We need a foot that holds things upright on the concrete floor at the ends of a portal's track. Twelve a year, one pattern for two uses.

Four per machine carry a buffer stop. Measured from the foot's track-side edge, an upright plate 140 mm wide and 20 mm thick stands flush with that edge. A 20 mm rib on the centreline runs 250 mm back from it. The buffer's axis is 410 mm above the floor. A full-speed hit pushes it away from the track with 17 kN.

Two per machine carry a switch ramp, a plate 280 mm long and 25 mm thick on the centreline, with negligible load.

The floor is wet and gritty. The foot must be removable if the track is extended.

The buffer stop decides the size; the ramp only needs the length. Tipping is 17 kN × 410 mm = 7.0 kN m about the far edge.

A plate 300 mm long holds the 270 mm of upright and rib, and the 280 mm ramp. Four 22 mm holes take M20 floor anchors, 140 mm apart both ways, so they straddle the rib. The pair nearer the track is 220 mm from the tipping edge and takes about 14 kN per anchor.

Each anchor pulls 60 mm from the rib's face. On a strip 120 mm wide and 25 mm thick that is 14,000 × 60 / 12,500 = 67 MPa, easy for S235. The width of 200 mm leaves 30 mm from hole centre to edge.

Laser-cut and drilled flat plate is enough, and the uprights are welded on.

The part in OpenSCAD (millimetres):

```openscad
// Stop base.

$fn = 96;

clear_20 = 22;
stop_base = [200, 300, 25];
eps = 0.01;


// A rectangular plate about its middle; holes of diameter d at the places.
module plate(size, d, places) {
    difference() {
        cube(size, center = true);
        for (p = places)
            translate(p)
                cylinder(d = d, h = size[2] + 2 * eps, center = true);
    }
}


function grid(across, along) =
    [for (b = along > 0 ? [-1, 1] : [0], a = across > 0 ? [-1, 1] : [0])
        [a * across / 2, b * along / 2, 0]];


plate(stop_base, clear_20, grid(stop_base[0] - 60, stop_base[1] - 160));
```
